- Closes the back of a servo motor, carries the rear bearing and locates the encoder.
- Datum: housing's rear face, plus is rearwards.
- Housing: 123 H7 socket 6.5 deep, O-ring of 1.5 cord; M6 threads at (-35, 58.5) and quarter turns; 4 mm dowel standing out 5 at (39, 57).
- Bearing 20 x 47 x 14, from -8.5 to 5.5, 390 N across. Its outer ring must slide about 0.1 as the frame warms, pushed by a wave washer 2.2 high.
- Connection board, 67 to 113 across, up to 1.1, live only inside 112; wire ends on a 109 circle, up to 2.1. Keep 3 mm of air to live metal.
- Encoder seat on a face at 13.5: 23.8 pilot, three M3 on a 60 circle, one at 90°, 3 mm peg at (0, -22).
- Cover on the same face: 77 socket, 6 deep, O-ring; four M3 on an 86 circle at 161° and quarter turns.
- About 90 °C. M8 heads pass the corners on a 145 circle.
- Yearly need: 10,000.

Everything hangs on three diameters that must share an axis: the housing spigot, the bearing seat and the encoder's hole. A casting in A380 gives the dish, ribs and bosses; turning from both sides gives the diameters.

The 47 seat runs from -10 to 7.7, so the bearing has room to slide with the 2.2 washer behind it. Its boss is 56 across, a wall of 4.5.

The web's inner face lies at 5.5, which is 3.4 over the wire ends. Ribs and screw bosses stop at 4.5, also 3.4 over the board. Beside the board a bore left as cast would fall short: the spigot's is 118 at its mouth, but its draft narrows it to 117.2 at the board's top, which would leave 2.6 of air to live metal instead of 3. So this bore is turned straight to 118.4, from its mouth to 3.5 behind the datum; that gives 3.2 of air and leaves a wall of 1.15 under the O-ring's groove.

A 24 hole centres the encoder seat. One dowel hole of 4.1 and one blind peg hole make each piece fit at a single angle, so nobody has to set it. The cover's M3 threads are blind, because they lie outside its O-ring. The outline is cut back at the corners, so the mounting bolts pass.

The part in FreeCAD (millimetres):

```python
"""Rear shield, built from the housing's rear face, with z rearwards.

Sizes that end in _AT count from the motor's front mounting face, 116.5 further forward.
"""

import math
import FreeCAD as App
import Part
from FreeCAD import Vector

STOCK = 0.5
DRAFT_OUT, DRAFT_IN, DRAFT_BORE = 1.5, 3, 2  # degrees
OUT, IN, BORE = (math.tan(math.radians(a)) for a in (DRAFT_OUT, DRAFT_IN, DRAFT_BORE))
WALL, RIB, ROOT_R = 4, 3, 0.8  # of the shields; the radius where ribs and ears meet a wall
LEAD_IN = 0.5  # chamfer of bores and spigots
PIN_CHAMFER, REAM_SHORT = 0.3, 0.6  # of a pin's hole; how far the reamer stops short of the drill's point
SLIP = 0.04
CLEAR = {3: 3.4, 6: 6.6}  # clearance holes by thread
PITCH = {2.5: 0.45, 3: 0.5, 4: 0.7, 6: 1, 10: 1.5}
FLANGE_T = 14.5
TIE_THREAD, TIE_PLACE = 6, (-35, 58.5)  # the shields' screws, in a pinwheel
BODY, BODY_L = 131, 102
BLOCK_W, BLOCK_R, BARREL_D = 86.4, 3.5, 131.5  # each side's block; the round between the blocks, which an M8 head passes
SPIGOT_D = 123
SPIGOT_L = 6
SPIGOT_BORE = 118  # as cast, at its mouth; the draft narrows it to 117.2 at the connection board's top
AIR_BORE, AIR_BORE_TO = 118.4, 3.5  # so it is turned straight past the board, which keeps 3.2 mm of air to live metal
DOWEL_D = 4
DOWEL_PLAY = 0.1
DOWEL_PLACE = (39, 57)
CORD_GROOVE_W = 2.1
CORD_GROOVE_H = 1.15
CORD_FROM = 1.5
REAR_AT = FLANGE_T + BODY_L
REAR_BEARING, REAR_BEARING_AT = (20, 47, 14), 108  # 6204
WAVE_HIGH = 2.2
WAVE_AT = REAR_BEARING_AT + REAR_BEARING[2]
REAR_T = 9.5
REAR_HUB_L, REAR_BOSS_D, REAR_BOSS_PROUD = 13.5, 56, 10
REAR_HOLE_D = 24  # centres the encoder seat
REAR_RIB_BACK = 4.5  # ribs and bosses keep 3 mm of air to the live connection board
SKIRT_D = 86
SKIRT_L = 23
COVER_SPIGOT_D = 77
COVER_SPIGOT_L = 5.5
COVER_SPIGOT_BORE = 70
EAR_D, EAR_R, EAR_CIRCLE, EAR_ANGLE = 9, 2, 86, 161
EAR_DEPTH = 5
SEAT_SCREW_CIRCLE = 60
SEAT_SCREW_ANGLES = (90, 210, 330)
SEAT_SCREW_DEPTH = 5.5
SEAT_LUG_D = 8.5
SEAT_KEY_PLACE, SEAT_KEY_D, SEAT_KEY_L, SEAT_KEY_PLAY = (0, -22), 3, 2.5, 0.1  # a peg under the seat: it fits one way only
ORIGIN, AXIS = Vector(0, 0, 0), Vector(0, 0, 1)


def polar(d, angle):
    """The point at that angle on a circle of diameter d."""
    return d / 2 * math.cos(math.radians(angle)), d / 2 * math.sin(math.radians(angle))


def turned_by(point, angle):
    x, y = point
    c, s = math.cos(math.radians(angle)), math.sin(math.radians(angle))
    return x * c - y * s, x * s + y * c


TIE_POINTS = [turned_by(TIE_PLACE, a) for a in range(0, 360, 90)]
EAR_POINTS = [polar(EAR_CIRCLE, EAR_ANGLE + a) for a in range(0, 360, 90)]
SEAT_POINTS = [polar(SEAT_SCREW_CIRCLE, a) for a in SEAT_SCREW_ANGLES]


def closed_wire(stops):
    """A wire along corners [point] and arcs [start, middle, end], with lines between them."""
    edges = []
    for i, stop in enumerate(stops):
        last = stops[i - 1][-1]
        if last.distanceToPoint(stop[0]) > 1e-6:
            edges.append(Part.LineSegment(last, stop[0]).toShape())
        if len(stop) == 3:
            edges.append(Part.Arc(*stop).toShape())
    return Part.Wire(edges)


def outline(points, z=0):
    """A wire through corners (x, y) or (x, y, radius)."""
    corners = [Vector(p[0], p[1], z) for p in points]
    stops = []
    for i, corner in enumerate(corners):
        if len(points[i]) == 2:
            stops.append([corner])
            continue
        radius = points[i][2]
        back = (corners[i - 1] - corner).normalize()
        ahead = (corners[(i + 1) % len(corners)] - corner).normalize()
        half = back.getAngle(ahead) / 2
        reach = radius / math.tan(half)
        inward = (back + ahead).normalize()
        stops.append([corner + back * reach, corner + inward * (radius / math.sin(half) - radius), corner + ahead * reach])
    return closed_wire(stops)


def turned(points):
    """A half section through corners (r, z), revolved about z."""
    profile = outline(points).rotated(ORIGIN, Vector(1, 0, 0), 90)
    return Part.Face(profile).revolve(ORIGIN, AXIS, 360)


def drilled_depth(thread, depth):
    return depth + 3 * PITCH[thread]


def blind_thread(thread, depth):
    """A tapped hole down from z = 0, with the tap drill's run-out and point."""
    core, bottom = (thread - PITCH[thread]) / 2, drilled_depth(thread, depth)
    return turned([(0, 0), (thread / 2, 0), (thread / 2, -depth), (core, -depth), (core, -bottom), (0, -bottom - core * math.tan(math.radians(20)))])


def blind_seat(d, depth):
    """A reamed hole down from z = 0, with a chamfer at its mouth and the drill's point below."""
    r, pilot = d / 2, round(d - 0.2, 1) / 2
    return turned([(0, 0), (r + PIN_CHAMFER, 0), (r, -PIN_CHAMFER), (r, -depth), (pilot, -depth), (pilot, -depth - REAM_SHORT),
                   (0, -depth - REAM_SHORT - pilot * math.tan(math.radians(20)))])


def spigot(d, length):
    """A spigot's turned contour (r, height), from its tip over the O-ring's groove to its foot."""
    r, top = (d - SLIP) / 2, CORD_FROM + CORD_GROOVE_W
    floor = d / 2 - CORD_GROOVE_H
    return [(r - LEAD_IN, length), (r, length - LEAD_IN), (r, top), (floor, top), (floor, CORD_FROM), (r, CORD_FROM), (r, 0)]


def body_outline(z, inset):
    """Four blocks on a round tube, which leave a channel at each corner for the mounting bolts."""
    side, block, barrel = BODY / 2, BLOCK_W / 2, BARREL_D / 2
    near = block + 1  # centre of the 1 mm round between block and tube
    far = math.sqrt((barrel + 1) ** 2 - near ** 2)
    foot = math.degrees(math.atan2(near, far))
    quarter = [  # centre, radius, start and end angle
        ((side - BLOCK_R, block - BLOCK_R), BLOCK_R - inset, 0, 90),
        ((far, near), 1 + inset, 270, 180 + foot),
        ((0, 0), barrel - inset, foot, 90 - foot),
        ((near, far), 1 + inset, 270 - foot, 180),
        ((block - BLOCK_R, side - BLOCK_R), BLOCK_R - inset, 0, 90),
    ]
    stops = []
    for turn in range(0, 360, 90):
        for centre, radius, start, end in quarter:
            middle = Vector(*turned_by(centre, turn), z)
            stops.append([middle + Vector(*polar(2 * radius, turn + a), 0) for a in (start, (start + end) / 2, end)])
    return closed_wire(stops)


def beyond(contour, z):
    """All that lies between a turned contour and the level z."""
    return turned([(contour[0][0], z), *contour, (contour[-1][0], z)])


def ear_outline(z, inset):
    """The outline of an ear that takes one of the cover's screws, on the x axis."""
    x, h, r = EAR_CIRCLE / 2, EAR_D / 2 - inset, EAR_R - inset
    return outline([(x - h, -h, r), (x + h, -h, r), (x + h, h, r), (x - h, h, r)], z)


def rib_outline(z, inset):
    """The outline of a rib, on the x axis."""
    x = (REAR_BOSS_D + SKIRT_D) / 4 - 2
    l, w = ((SKIRT_D - REAR_BOSS_D) / 2 - 1) / 2 - inset, (RIB + 1) / 2 - inset
    return outline([(x - l, -w), (x + l, -w), (x + l, w), (x - l, w)], z)


def join(shape, parts, radius):
    """The shape with the parts fused on, rounded where they meet it."""
    whole = shape.multiFuse(parts).removeSplitter().Solids[0]
    added = Part.Compound(parts)
    roots = []
    for edge in whole.Edges:
        middle = Part.Vertex(edge.valueAt((edge.FirstParameter + edge.LastParameter) / 2))
        if middle.distToShape(added)[0] < 1e-3 and middle.distToShape(shape)[0] < 1e-3:
            roots.append(edge)
    return whole.makeFillet(radius, roots)


WAVE_FLOOR = WAVE_AT + WAVE_HIGH - REAR_AT


def rear_shield_casting():
    face, tip, top, end = -STOCK, -SPIGOT_L - STOCK, REAR_HUB_L + STOCK, REAR_HUB_L + COVER_SPIGOT_L + STOCK
    web, roof, floor = REAR_T - WALL, REAR_HUB_L - WALL, WAVE_FLOOR - STOCK
    hub, bearing = SKIRT_D / 2 - SKIRT_L * OUT, REAR_BEARING[1] / 2 - STOCK

    body = Part.makeLoft([body_outline(face, 0), body_outline(REAR_T, (REAR_T - face) * OUT)], True, True)
    body = body.cut(Part.makeCylinder(SPIGOT_BORE / 2 + 1, 3 * REAR_T, Vector(0, 0, -1.5 * REAR_T)))
    core = turned([
        (REAR_HOLE_D / 2 - STOCK, top), (COVER_SPIGOT_BORE / 2 - STOCK - COVER_SPIGOT_L * IN, top, 0.8), (COVER_SPIGOT_BORE / 2 - STOCK, end),
        (COVER_SPIGOT_D / 2 + STOCK, end), (COVER_SPIGOT_D / 2 + STOCK + COVER_SPIGOT_L * IN, top), (hub, top), (hub + (top - REAR_T) * OUT, REAR_T, 1),
        (SPIGOT_D / 2, REAR_T), (SPIGOT_D / 2, face), (SPIGOT_D / 2 + STOCK + SPIGOT_L * IN, face), (SPIGOT_D / 2 + STOCK, tip),
        (SPIGOT_BORE / 2, tip), (SPIGOT_BORE / 2 - (web - tip) * IN, web, 1.5), (hub - WALL + 0.5, web, 1.2), (hub - WALL + 0.5 - (roof - web) * IN, roof, 1.2),
        (REAR_BOSS_D / 2 + (roof + REAR_BOSS_PROUD) * BORE, roof, 1.5), (REAR_BOSS_D / 2, -REAR_BOSS_PROUD, 0.8),
        (bearing + 0.2, -REAR_BOSS_PROUD), (bearing + 0.2 - (floor + REAR_BOSS_PROUD) * BORE, floor, 0.8), (REAR_HOLE_D / 2 - STOCK - 0.3, floor)])
    shield = body.fuse(core).removeSplitter().Solids[0]

    ear = Part.makeLoft([ear_outline(REAR_T, 0), ear_outline(top, (top - REAR_T) * OUT)], True, True)
    shield = join(shield, [ear.rotated(ORIGIN, AXIS, EAR_ANGLE + a) for a in range(0, 360, 90)], ROOT_R)

    # ribs, and bosses for the encoder seat
    drop = roof + 1 - REAR_RIB_BACK
    rib = Part.makeLoft([rib_outline(REAR_RIB_BACK, drop * IN), rib_outline(roof + 1, 0)], True, True)
    lug = Part.makeCone(SEAT_LUG_D / 2 - drop * IN, SEAT_LUG_D / 2, drop, Vector(SEAT_SCREW_CIRCLE / 2, 0, REAR_RIB_BACK))
    ribs = [rib.rotated(ORIGIN, AXIS, SEAT_SCREW_ANGLES[0] + a) for a in range(0, 360, 60)]
    lugs = [lug.rotated(ORIGIN, AXIS, a) for a in SEAT_SCREW_ANGLES]
    shield = join(shield, ribs + lugs, ROOT_R)

    bosses = [Part.makeCone(EAR_D / 2 - 1, EAR_D / 2 - 1 + 2.5 * IN, 2.5, Vector(*p, REAR_RIB_BACK)) for p in EAR_POINTS]
    shield = shield.multiFuse(bosses).removeSplitter()
    for p in TIE_POINTS:
        r = CLEAR[TIE_THREAD] / 2 - 0.3
        shield = shield.cut(Part.makeCone(r - (REAR_T - face) * IN, r, REAR_T - face, Vector(*p, face)))
    return shield


REAR_SPIGOT = [(SPIGOT_BORE / 2 - 2, AIR_BORE_TO), (AIR_BORE / 2, AIR_BORE_TO), (AIR_BORE / 2, -SPIGOT_L),
               *[(r, -z) for r, z in spigot(SPIGOT_D, SPIGOT_L)], (math.hypot(BODY, BLOCK_W) / 2 + 1, 0)]
REAR_SEAT = [(REAR_BEARING[1] / 2 + LEAD_IN, -REAR_BOSS_PROUD), (REAR_BEARING[1] / 2, LEAD_IN - REAR_BOSS_PROUD), (REAR_BEARING[1] / 2, WAVE_FLOOR),
             (REAR_HOLE_D / 2, WAVE_FLOOR), (REAR_HOLE_D / 2, REAR_HUB_L + 1)]
SEAT_FACE = [(REAR_HOLE_D / 2, REAR_HUB_L - LEAD_IN), (REAR_HOLE_D / 2 + LEAD_IN, REAR_HUB_L), (COVER_SPIGOT_BORE / 2, REAR_HUB_L), (COVER_SPIGOT_BORE / 2, REAR_HUB_L + COVER_SPIGOT_L)]
COVER_SPIGOT = [*[(r, REAR_HUB_L + z) for r, z in spigot(COVER_SPIGOT_D, COVER_SPIGOT_L)], ((EAR_CIRCLE + EAR_D) / 2 + 1.5, REAR_HUB_L)]

cuts = [
    beyond(REAR_SPIGOT, -2 * SPIGOT_L),
    turned([(0, REAR_SEAT[0][1]), *REAR_SEAT, (0, REAR_SEAT[-1][1])]),
    beyond(SEAT_FACE + COVER_SPIGOT, 2 * REAR_HUB_L),
]
for p in TIE_POINTS:
    cuts.append(Part.makeCylinder(CLEAR[TIE_THREAD] / 2, 2 * REAR_HUB_L, Vector(*p, -REAR_HUB_L)))
for points, depth in ((EAR_POINTS, EAR_DEPTH), (SEAT_POINTS, SEAT_SCREW_DEPTH)):
    for p in points:
        cuts.append(blind_thread(3, depth).translated(Vector(*p, REAR_HUB_L)))
cuts.append(Part.makeCylinder((DOWEL_D + DOWEL_PLAY) / 2, 2 * REAR_HUB_L, Vector(*DOWEL_PLACE, -REAR_HUB_L)))
cuts.append(blind_seat(SEAT_KEY_D + SEAT_KEY_PLAY, SEAT_KEY_L + 0.3).translated(Vector(*SEAT_KEY_PLACE, REAR_HUB_L)))

shield = rear_shield_casting()
for tool in cuts:
    shield = shield.cut(tool)

result = shield.removeSplitter()
Part.show(result)
```
